- Top of the welded bracket that holds one driven wheel of an 8 t (laden) cart. The bracket is lifted in from below and must return to the same place after service.
- Datum: centre of the frame pad's lower face; x across the cart, y along it.
- Pad: 150 x 330 mm, with holes for four M16 bolts at x ±45, y ±135. The bolts come from above and reach 20 mm below the pad.
- Two 12 mm dowels at x 0, y ±135 fit a hole and a short slot in the pad. They must stay with the bracket.
- Welded below: two 20 mm cheeks, x ±85 to ±105, 330 mm long; two 10 mm webs between them, y ±148 to ±158.
- The wheel's top is 90 mm below the pad. Room across: x ±150.
- Loads at the floor, 390 mm below the pad: 31 kN up, 10 kN along, 3 kN across.
- Made 60 times a year.

The bolts come from above and the wheel is close below, so the plate itself must be the nut. At 20 mm thick it gives an M16 thread 20 mm of hold and leaves 70 mm over the wheel.

The worst bolt takes 10 kN x 390/270/2 from the pull and 3 kN x 390/90/2 from the side, together 13.7 kN, or 87 MPa on its 157 mm². The wheel's upward load only presses the joint shut.

The blank is laser-cut from S235, 250 x 330 mm. It stands 20 mm past each cheek, which leaves a ledge for the outer weld. Welding would pull finished holes out of place, so threads and dowel holes are made afterwards. The dowel holes are 11.97 mm, a press fit, which keeps the dowels in the bracket.

The model, in CadQuery:

```python
"""Drive plate. z = 0 is its lower face; the pad's lower face, the brief's datum, lies at z = 20."""

import cadquery as cq

CHEEK_HALF = 165
PLATE_T = 20
PLATE_W = 250
PAD_BOLTS = (90, 270)
DOWEL_Y = 135
DOWEL_D = 12
DOWEL_TIGHT = DOWEL_D - 0.03
SIDES = (1, -1)

result = (
    cq.Workplane("XY")
    .rect(PLATE_W, 2 * CHEEK_HALF)
    .extrude(PLATE_T)
    .faces(">Z")
    .workplane(origin=(0, 0, PLATE_T))
    .rarray(*PAD_BOLTS, 2, 2)
    .hole(16)
    .faces(">Z")
    .workplane(origin=(0, 0, PLATE_T))
    .pushPoints([(0, s * DOWEL_Y) for s in SIDES])
    .hole(DOWEL_TIGHT)
)
```
